- Tub of a drone's lift-out battery. Datum: underside of its floor, on the centre; nose toward -y; mm.
- Holds ten cells, together 86 x 217 x 120, 4.5 kg, with about 5 a side for swelling.
- Slides through a deck opening of 102.2 x 238, at heights 126 to 128.5, with a notch at the front for the plug's housing, 42 wide and out to y -147. At heights 33 to 93 it stands in a bay of 102.4 x 237.2, whose corners have a radius of 14.6.
- Plug, 30 x 12, faces down at y -135; its mouth is at height 94, and the flange that it hangs by bears at 107.5.
- A lid lands at height 131.2; its inside there is about 105 wide, y -152 to 127. Three M3 screws from below enter its bosses at (0, 121.5), height 150.5, and (±26, -121.5), height 142.5.
- Two latch shafts, 8 across, lie lengthwise at x ±38, height 142.5. Ribs in the lid, at height 146.7, keep them down. Their hooks hang down at |y| 119.5 to 126, x 37 to 49.
- Lifting the aircraft puts 100 N down on the shafts and 150 N on the lid's screws.
- Outdoor use, rain; a soft seal on the deck presses against the undersides of the lid's rim and the tub's, 51.3 to 54.1 from the centre at the sides. 200 a year.

This is a deep box with bosses and bearings that has to shut out rain, so it is moulded in PC-ABS. Walls are 2 mm, with 0.6° of draft, which also helps the pack into its opening. At the rim it measures 101.2 x 236 mm, 0.5 mm a side inside the deck's width, and the floor's edge has a 1.2 mm chamfer as a lead-in.

A 40 mm wide nose at the front carries the plug, so the pack goes in one way round only. At the rim a 2.5 mm flange fits inside the lid with 0.15 mm of play and centres it. Slots in the flange let the hooks through.

Four lugs, 3 mm thick, hold the latch shafts in slots that are open at the top. The load pulls down into the slot's round bottom, and an open slot needs no slide in the mould. The lid's screws sit in deep wells under their bosses, formed by three pins in the cavity.

CAD program (FreeCAD, mm):

```python
"""Battery case. The underside of its floor, the brief's datum, lies at z = 380.5; x and y are as in the brief."""

import math
import FreeCAD as App
import Part
from FreeCAD import Vector

CLEAR = {2: 2.4, 2.5: 2.9, 3: 3.4, 4: 4.5}  # clearance holes, ISO 273 medium
DRAFT = 0.6  # on all mouldings
SKIN = 2
SEAM = 0.7
HEIGHT = 576.5
DECK_Z = 511
TOWER_Y = 130
HULL_NECK = [(501, 61, 33.5, -162.5, -128, 146, 178), (DECK_Z, 55, 31, -155.5, -128, 150, 177)]
HULL_SPINE = [HULL_NECK[-1], (522, 51.5, 28, -145, -119, 151, 176), (533, 48.5, 25, -133, -107, 152, 175), (544, 45.5, 21.5, -119, -92, 153, 174), (554, 42.5, 18, -103, -75, 154, 173),
              (563, 38.5, 14.5, -85, -56, 154, 172), (570, 31, 12.5, -63, -36, 155, 171), (574.5, 20.5, 10, -40, -18, 157, 170), (HEIGHT, 8, 5, -20, -4, 160, 169)]
SHELL_BOSS, SHELL_SEAT, SHELL_WELL = 9, 3, 6.2  # boss diameter; the lower boss's floor under the screw, and the well that leads to it
PLATE = 1.5
TRAY_Z = 377
PAD = (14, 210, 2)
CASE, CASE_R, CASE_Z, CASE_NOSE, CASE_FLANGE = (101.2, 236), 14, TRAY_Z + PLATE + PAD[2], (40, -146, 486), 2.5  # at the rim; nose: width, front, underside
LID_Z = DECK_Z + SEAM
WELL_Z = 533
LID_SCREWS = [((0, 121.5), 531), ((-26, -121.5), 523), ((26, -121.5), 523)]
LID_PLAY = 0.15
CASE_LEAD_IN = 1.2
LATCH_AXIS = (38, 523)
LATCH_SHAFT = 8
LATCH_PLAY = 0.2
LUG = (13, 3)
LUG_Y = (116, 119)
HOOK_Y = (119.5, 126)
HOOK_WAY = (37, 49.3)
PLUG = (30, 12, 12)
PLUG_Y = -135


def rod(d, z0, z1, spot, taper=0):
    """An upright cylinder from z0 to z1; with a taper it narrows toward z1."""
    height = abs(z1 - z0)
    base, way = Vector(spot[0], spot[1], z0), Vector(0, 0, math.copysign(1, z1 - z0))
    if taper:
        return Part.makeCone(d / 2, d / 2 - height * math.tan(math.radians(taper)), height, base, way)
    return Part.makeCylinder(d / 2, height, base, way)


def block(x, y, z):
    """A box between the limits given for each axis."""
    return Part.makeBox(*(abs(b - a) for a, b in (x, y, z)), Vector(min(x), min(y), min(z)))


def span(size, middle=0):
    return middle - size / 2, middle + size / 2


def outline(size, r, middle, z):
    """A level rectangle, with rounded corners if r is not 0."""
    (x0, x1), (y0, y1) = span(size[0], middle[0]), span(size[1], middle[1])
    if not r:
        return Part.makePolygon([Vector(x0, y0, z), Vector(x1, y0, z), Vector(x1, y1, z), Vector(x0, y1, z), Vector(x0, y0, z)])
    up = Vector(0, 0, 1)
    return Part.Wire([
        Part.makeLine(Vector(x0 + r, y0, z), Vector(x1 - r, y0, z)),
        Part.makeCircle(r, Vector(x1 - r, y0 + r, z), up, 270, 360),
        Part.makeLine(Vector(x1, y0 + r, z), Vector(x1, y1 - r, z)),
        Part.makeCircle(r, Vector(x1 - r, y1 - r, z), up, 0, 90),
        Part.makeLine(Vector(x1 - r, y1, z), Vector(x0 + r, y1, z)),
        Part.makeCircle(r, Vector(x0 + r, y1 - r, z), up, 90, 180),
        Part.makeLine(Vector(x0, y1 - r, z), Vector(x0, y0 + r, z)),
        Part.makeCircle(r, Vector(x0 + r, y0 + r, z), up, 180, 270),
    ])


def moulding(size, r, middle, z0, z1):
    """A rectangular block with draft: full size at z0, narrower at z1."""
    d = abs(z1 - z0) * math.tan(math.radians(DRAFT))
    small = (size[0] - 2 * d, size[1] - 2 * d)
    return Part.makeLoft([outline(size, r, middle, z0), outline(small, r - d if r else 0, middle, z1)], True, True)


def inset(rows, wall, signs):
    """The same level outlines one wall further in; signs says which way each size moves."""
    out = []
    for k, row in enumerate(rows):
        a, b = rows[max(k - 1, 0)], rows[min(k + 1, len(rows) - 1)]
        out.append((row[0], *(v + s * wall * math.hypot(1, (q - p) / (b[0] - a[0])) for v, s, p, q in zip(row[1:], signs, a[1:], b[1:]))))
    return out


def bezier(points):
    curve = Part.BezierCurve()
    curve.setPoles(points)
    return curve.toShape()


def hull_level(z, w, flat, nose, side0, side1, tail):
    def half(s):
        corner = [(flat, nose), (flat + 0.42 * (w - flat), nose + 0.06 * (side0 - nose)), (w, side0 - 0.45 * (side0 - nose)), (w, side0)]
        rear = [(w, side1), (w, side1 + 0.68 * (tail - side1)), (0.5 * w, tail), (0, tail)]
        return [bezier([Vector(s * x, y, z) for x, y in corner]),
                Part.makeLine(Vector(s * w, side0, z), Vector(s * w, side1, z)),
                bezier([Vector(s * x, y, z) for x, y in rear])]
    return Part.Wire([Part.makeLine(Vector(-flat, nose, z), Vector(flat, nose, z)), *half(1), *half(-1)[::-1]])


HULL_IN = (-1, -0.3, 1, 0, 0, -1)


def upper_hull(wall):
    """The room in the drone's upper body above the deck, from which the flange is cut."""
    rows = inset([HULL_NECK[0]] + HULL_SPINE, wall, HULL_IN)[1:-1]
    return Part.makeLoft([hull_level(*row) for row in rows], True, False, False, 8)


def case_body(wall=0):
    """The tub for the cells and the nose that carries the plug; with a wall, the room in them, which runs up through the flange."""
    top = LID_Z + (CASE_FLANGE if wall else 0)
    body = moulding((CASE[0] - 2 * wall, CASE[1] - 2 * wall), CASE_R - wall, (0, 0), top, CASE_Z + wall)
    if not wall:
        body = body.makeChamfer(CASE_LEAD_IN, [e for e in body.Edges if abs(e.CenterOfMass.z - CASE_Z) < 0.01])
    nose = moulding((CASE_NOSE[0] - 2 * wall, 40 - 2 * wall), 4 - wall, (0, CASE_NOSE[1] + 20), top, CASE_NOSE[2] + wall)
    return body.fuse(nose).removeSplitter()


def case_wells():
    """The holes for the lid's screws, which open downward."""
    wells = []
    for spot, z in LID_SCREWS:
        wells.append(rod(SHELL_WELL, z - SHELL_SEAT, LID_Z, spot, taper=-DRAFT))
        wells.append(rod(CLEAR[3], z - SHELL_SEAT, z, spot))
    return wells


def case_lugs():
    """The latches' four bearings, open at the top."""
    (x, z), r, foot = LATCH_AXIS, LATCH_SHAFT / 2 + LATCH_PLAY, LID_Z + CASE_FLANGE
    lugs = []
    for i in (-1, 1):
        a, b = Vector(i * x - r, -TOWER_Y, z), Vector(i * x + r, -TOWER_Y, z)
        rise = Vector(0, 0, 2 * r)
        slot = Part.Wire([
            Part.Arc(a, Vector(i * x, -TOWER_Y, z - r), b).toShape(),
            Part.makeLine(b, b + rise),
            Part.makeLine(b + rise, a + rise),
            Part.makeLine(a + rise, a),
        ])
        slot = Part.Face(slot).extrude(Vector(0, 2 * TOWER_Y, 0))
        for j in (-1, 1):
            lug = moulding((LUG[0], LUG_Y[1] - LUG_Y[0]), 0, (i * x, j * sum(LUG_Y) / 2), foot, z + LUG[1])
            lugs.append(lug.cut(slot))
    return lugs


outside, room, wells, lugs = case_body(), case_body(SKIN), case_wells(), case_lugs()

# the flange that centres the lid
case = upper_hull(SKIN + LID_PLAY)
case = case.common(block(span(300), (-200, TOWER_Y - SEAM - SKIN - LID_PLAY), (LID_Z, LID_Z + CASE_FLANGE)))
for i in (-1, 1):  # the latches' hooks pass through
    for j in (-1, 1):
        case = case.cut(block([i * x for x in HOOK_WAY], (j * LUG_Y[1], j * (HOOK_Y[1] + 1.5)), (LID_Z, WELL_Z)))
case = case.fuse(outside).removeSplitter()
case = case.cut(room)
bosses = [rod(SHELL_BOSS, z, LID_Z + CASE_FLANGE, spot, taper=-DRAFT) for spot, z in LID_SCREWS]
case = case.fuse(lugs + bosses).removeSplitter()
case = case.cut(wells)
case = case.cut(block(span(PLUG[0] + 0.2), span(PLUG[1] + 0.2, PLUG_Y), (CASE_NOSE[2], CASE_NOSE[2] + SKIN)))

result = case.removeSplitter()
Part.show(result)
```
